This piece joins a rotor arm's tube to the metal spigot that plugs into the aircraft. We need 360 a year.

- Datum: joint face at z = 0, z outward, x up.
- Spigot tail: 42 mm outside, 36 mm inside, from a flange face at z = 2.5 to z = 28. It has four radial M2.5 threads at z = 24, at 45° to x.
- Arm tube: 30 mm outside, 1 mm wall. Its axis crosses the z axis at z = 30 and rises 3.8° outward. The tube starts 8 mm from the joint and has radial holes in line with the spigot's threads.
- Two 3.4 mm leads and one 2 mm lead pass through.
- A loose locking collar with a 47.4 mm bore must slide back over the piece, its outer end going from z = 5 to z = 10, to leave its thread.
- Load: 35 N upward at the rotor, 310 mm from the joint, and up to 1 N·m of motor torque.
- Outdoors, in rain and vibration.

Two metal parts meet here at a 3.8° angle, and 360 a year justify a mould. I use PA6-GF30 for stiffness, with side halves and a slide from each end.

The spigot's tail enters a ring-shaped pocket, so adhesive holds it inside and out. The outer wall is about 2.4 mm at the tail's end and stays at 47 mm outside, which lets the collar slide back to z = 10. The heads of the cuff's screws stop it only at about z = 21.6. The inner sleeve runs back inside the tail and holds the arm tube over about 49 mm of length, which spreads the bending.

A moulded seat would need draft and would hold the tube only at one end. I mould a smaller drafted hole and bore the slanted 30.2 mm seat in a jig, which gives an even glue line. The bore's end stops the tube.

Four 2.9 mm holes let screws pass through the cuff into the spigot, with their tips in the tube. They back up the glue and keep the tube from turning. The outside tapers to 33 mm at the tube.

The part in CadQuery (millimetres):

```python
"""Cuff."""

import math
import cadquery as cq

DIHEDRAL, KINK = 3.8, 30  # the tube rises outward, from a point within the cuff
GLUE = 0.1
DRAFT = 0.6  # degrees, on the moulded faces
M2_5_CLEAR = 2.9
STUB_D = 47
SPIGOT_FLANGE = 2.5
TAIL_D, TAIL_END, TAIL_BORE = 42, 28, 36
COUPLING_SCREW_ANGLES = (45, 135, 225, 315)
CUFF_SCREW_Z = 24
LEAD_IN = 0.5
CUFF_CONE, CUFF_END, CUFF_TIP_D = 43, 57, 33
CUFF_SLEEVE_FROM, CUFF_GROOVE_TO, CUFF_GROOVE_LAND = 5.5, 47, 1.2
TUBE_D = 30
TUBE_FROM = 8
TUBE_SEAT_D, CORED_D = TUBE_D + 2 * GLUE, 26.6
TUBE_SEAT_POINT = TUBE_SEAT_D / 2 / math.tan(math.radians(118 / 2))


def drafted(radius, length):
    """What a radius grows to over a length of draft."""
    return radius + length * math.tan(math.radians(DRAFT))


TUBE_AXIS = cq.Location((0, 0, KINK), (0, 1, 0), DIHEDRAL) * cq.Location((0, 0, -KINK))  # from the joint's datum
CUFF_SEAT, CUFF_CORE = TUBE_AXIS * cq.Location((0, 0, TUBE_FROM)), (0.45, 0, CUFF_SLEEVE_FROM - 1)


def turned(points):
    """A profile of (radius, z) points, revolved about Z."""
    return cq.Workplane("XZ").polyline(points).close().revolve(360, (0, 0, 0), (0, 1, 0))


def tube_seat():
    """Bored with a core drill; the tube's end stops on z = 0, where the drill's point begins."""
    return turned([(0, -TUBE_SEAT_POINT), (TUBE_SEAT_D / 2, 0), (TUBE_SEAT_D / 2, CUFF_END), (0, CUFF_END)])


def cored_hole(length):
    """The moulded hole that the core drill opens; it widens toward +z."""
    return cq.Workplane(obj=cq.Solid.makeCone(CORED_D / 2, drafted(CORED_D / 2, length), length))


def cuff_room():
    """Takes the spigot's tail, round a sleeve for the tube."""
    def outer(z):
        return drafted(TAIL_D / 2 + GLUE / 2, TAIL_END - z), z

    def inner(z):
        return drafted(TAIL_BORE / 2 - GLUE, z - TAIL_END), z

    groove, nose = inner(CUFF_GROOVE_TO), inner(CUFF_SLEEVE_FROM)[0] - LEAD_IN
    return turned([
        (0, 0),
        outer(0),
        outer(CUFF_CONE - 1),
        (groove[0] + CUFF_GROOVE_LAND, groove[1]),
        groove,
        inner(CUFF_SLEEVE_FROM + LEAD_IN),
        (nose, CUFF_SLEEVE_FROM),
        (0, CUFF_SLEEVE_FROM),
    ])


tip = (
    cq.Workplane("XY", origin=(0, 0, CUFF_CONE))
    .circle(STUB_D / 2)
    .transformed(offset=(0, 0, KINK - CUFF_CONE), rotate=(0, DIHEDRAL, 0))
    .workplane(offset=CUFF_END - KINK)
    .circle(CUFF_TIP_D / 2)
    .loft()
)

cuff = (
    cq.Workplane("XY", origin=(0, 0, SPIGOT_FLANGE))
    .circle(STUB_D / 2)
    .extrude(CUFF_CONE - SPIGOT_FLANGE)
    .union(tip)
    .cut(cuff_room())
    .cut(cored_hole(CUFF_END).translate(CUFF_CORE))
    .cut(cq.Workplane(obj=tube_seat().val().moved(CUFF_SEAT)))
)

screw_hole = (
    cq.Workplane("YZ", origin=(STUB_D / 4, 0, CUFF_SCREW_Z))
    .circle(M2_5_CLEAR / 2)
    .extrude(STUB_D / 2)
)
for angle in COUPLING_SCREW_ANGLES:
    cuff = cuff.cut(screw_hole.rotate((0, 0, 0), (0, 0, 1), angle))

result = cuff
```
